- Holds a drone's motor under the tip of its arm, and carries the root of the propeller guard.
- Datum: the rotor's axis, x outward along the arm.
- Above: two tube clamps, 5 thick and 38 wide, at x = ±28, with M3 bolts at y = ±15.5.
- Below: the motor's base, 47 across, with four M3 threads on a 25 circle at 45° to the arm. Its shaft and a 7 mm clip stand 2.4 proud in the middle. It has 11 mm air vents 16 out at 0° and ±90°, and an opening for its leads at 180°.
- Guard root on top: M3 bolts at (41, ±9) and (58, 0).
- Loads: 36 N of upward thrust, 0.72 N m of motor torque, and 11 N level on the guard 54 below the plate.
- The motor is cooled only by air through its base. Outdoors; 240 a year.

1. **Thickness.** The plate spans 56 between clamps. Thrust at mid-span gives 36 × 56 / 4 = 504 N mm. Between the holes on the axis only 18 mm of width is left, so 1.2 mm takes about 115 MPa even without help from the motor's base. 7075-T6 yields near 500.
2. **Guard.** Its 0.6 N m crosses the outer clamp bolts, where 35.6 mm of width takes about 70 MPa.
3. **Openings.** Four 11 mm holes lie over the three vents and the lead opening, so air reaches the windings. A 10 mm hole clears the shaft's clip.
4. **Outline.** It is about 50 wide at the motor, narrows to 42 at the clamps, and runs out as a tapered nose to x = 67 under the guard's bolts.

Routed from sheet, tumbled to break its edges, and anodised.

The model, in build123d:

```python
"""Motor plate. Open over the vents and the lead slot of the motor's base, so that air passes the windings"""

from math import cos, radians, sin
from build123d import *

MOUNT_T = 1.2
M3_CLEAR = 3.2
MOTOR_X = 350
CLAMP_X = (MOTOR_X - 28, MOTOR_X + 28)
CLAMP_BOLT = 15.5
MOUNT_SIDE = [(-35, 21), (-18, 21), (0, 26), (18, 21)]  # one flank of the plate as far as its nose, from the motor's axis
MOTOR_NOSE = [(48, 21), (67, 9)]
MOTOR_PCD, MOTOR_RELIEF = 25, 10  # 41 mm outrunner: four M3 on a 25 circle
BASE_VENT_D = 11
BASE_VENT_R = 16
FAN_BOLTS = [(391, -9), (391, 9), (408, 0)]  # 8 or more from every edge


def polar(r, angle):
    return r * cos(radians(angle)), r * sin(radians(angle))


def both_sides(points):
    """An outline from its flank at +y."""
    return [(x, -y) for x, y in points] + points[::-1]


CLAMP_BOLTS = [(x - MOTOR_X, s * CLAMP_BOLT) for x in CLAMP_X for s in (-1, 1)]
MOTOR_SCREWS = [polar(MOTOR_PCD / 2, 45 + 90 * k) for k in range(4)]
PLATE_VENTS = [polar(BASE_VENT_R, 90 * k) for k in range(4)]
thickness = MOUNT_T
nose = MOTOR_NOSE
holes = [(x - MOTOR_X, y) for x, y in FAN_BOLTS]
vents = PLATE_VENTS

with BuildPart() as plate:
    with BuildSketch() as outline:
        Polygon(*both_sides(MOUNT_SIDE + nose), align=None)
        fillet([v for v in outline.vertices() if v.X == MOUNT_SIDE[0][0] or v.X > MOUNT_SIDE[-1][0]], 2.5)
        fillet([v for v in outline.vertices() if abs(v.X) < 0.01], 24)
        with Locations(*CLAMP_BOLTS, *MOTOR_SCREWS, *holes):
            Circle(M3_CLEAR / 2, mode=Mode.SUBTRACT)
        Circle(MOTOR_RELIEF / 2, mode=Mode.SUBTRACT)
        for vent in vents:
            with Locations(vent):
                Circle(BASE_VENT_D / 2, mode=Mode.SUBTRACT)
    extrude(amount=thickness)

result = plate.part
```
